Six lines, 7 to 10 mm thick and together 51 mm wide when laid side by side, run along the sloping top of a robot's first link and must be covered against dust and falling sacks' grit. Along that top, 200 mm wide and of 4.76 mm steel that can be tapped anywhere, a strain relief ends at 145 mm from the root and a bracket begins at 684 mm; all six lines run on into the bracket, four of them bending up from 654 mm on to a gland in its top at 712 mm, and they leave the strain relief with their centres 8 mm above the steel. The cover is taken off whenever a cable is changed, and 150 are needed each year.

A light cover that comes off with a few screws is all this asks for. It is a hat-shaped channel of DC01 sheet, 1.52 mm thick, laser-cut, folded and powder-coated.

Inside it is 66 mm wide, so the 51 mm of lines lie flat in one layer with 15 mm to spare, and any one of them can be lifted out alone. The inside height is 30 mm. A 10 mm line centred 8 mm up reaches only 13 mm, but four lines begin to rise before the duct ends: there, 679 mm from the root, a 10 mm line that bends up to the gland at a radius of 58 mm reaches 19 mm, 4 mm too high for a duct of 15 mm.

A 15 mm foot on each side takes the screws, which makes the whole 99 mm wide on a 200 mm top. Four M4 screws hold it, 40 mm from the end by the strain relief and 69 mm from the other. The duct is 529 mm long and starts 5 mm after the strain relief. It ends 5 mm before the bracket, so it can be lifted off while the bracket stays. Only in these two gaps do the lines lie bare; a duct of 500 mm would leave them open to the grit over 34 mm at the bracket.

The part in build123d (millimetres):

```python
"""Arm duct. x = 0 is its end by the strain relief, 150 mm from the link's root; z = 0 is the link's top."""

from build123d import *

SHEET = 1.52
CLEAR = {3: 3.4, 4: 4.5, 5: 5.5, 6: 6.6, 8: 9, 10: 11, 12: 13.5, 14: 15.5, 16: 17.5}
DUCTS = {"arm": (150, 529, 66, 30), "fore": (190, 385, 46, 30)}
DUCT_SPANS = {"arm": 420, "fore": 305}  # between the screws along each duct; the first stand 40 from its start
DUCT_FOOT = 15
X, Y, Z = Vector(1, 0, 0), Vector(0, 1, 0), Vector(0, 0, 1)
DOWN = (Align.CENTER, Align.CENTER, Align.MAX)


def at(x=0, y=0, z=0, up=Z, along=None):
    """A place whose z points along up."""
    return Location(Plane((x, y, z), x_dir=along or (Y if abs(up.X) > 0.9 else X), z_dir=up))


def spots(points, z=0, up=Z):
    return [at(x, y, z, up) for x, y in points]


def grid(width, length):
    return [(x, y) for x in (-width / 2, width / 2) for y in (-length / 2, length / 2)]


def on(frame, places, lift=0):
    """The places seen from outside frame, each lifted along its own z."""
    return [frame * place * Pos(0, 0, lift) for place in places]


def drill(places, d, depth):
    with Locations(*places):
        Cylinder(d / 2, depth, align=DOWN, mode=Mode.SUBTRACT)


def outline(points, plane=Plane.XY, corner=fillet):
    """A polygon; a third number rounds (or chamfers) that corner."""
    ring = [p[:2] for p in points]
    turn = sum(a[0] * b[1] - a[1] * b[0] for a, b in zip(ring, ring[1:] + ring[:1]))
    with BuildSketch(plane) as sketch:
        Polygon(*(ring if turn > 0 else ring[::-1]), align=None)
        for x, y, size in (p for p in points if len(p) > 2):
            corner(sketch.vertices().sort_by_distance((x, y, 0))[0], size)
    return sketch.sketch


def folded(points, t, plane=Plane.XY, radius=None):
    """Section of a bent sheet that lies to the left of the line through points."""
    points, radius = [Vector(*p) for p in points], radius or t
    lefts = [Z.cross(b - a).normalized() for a, b in zip(points, points[1:])]
    near, far = [], []
    for point, before, after in zip(points, lefts[:1] + lefts, lefts + lefts[-1:]):
        other, turn = point + (before + after) * (t / (1 + before.dot(after))), before.cross(after).Z
        radii = [(), ()] if abs(turn) < 1e-9 else [(radius + t,), (radius,)] if turn > 0 else [(radius,), (radius + t,)]
        near.append((point.X, point.Y, *radii[0]))
        far.append((other.X, other.Y, *radii[1]))
    return outline(near + far[::-1], plane)


def hat(width, height, foot, t, plane):
    """A channel of that inside size, with a foot on each side."""
    half = width / 2
    return folded([(-half - t - foot, 0), (-half, 0), (-half, height), (half, height), (half, 0), (half + t + foot, 0)], t, plane)


def duct_holes(link):
    """From the start of the link's top."""
    (start, _, width, _), span = DUCTS[link], DUCT_SPANS[link]
    return [(start + 40 + span / 2 + x, y) for x, y in grid(span, width + DUCT_FOOT + 5)]


link = "arm"

start, length, width, height = DUCTS[link]
with BuildPart() as channel:
    extrude(hat(width, height, DUCT_FOOT, SHEET, Plane.YZ), length, dir=X)
    drill(on(Pos(-start, 0, SHEET), spots(duct_holes(link))), CLEAR[4], SHEET)

result = channel.part
```
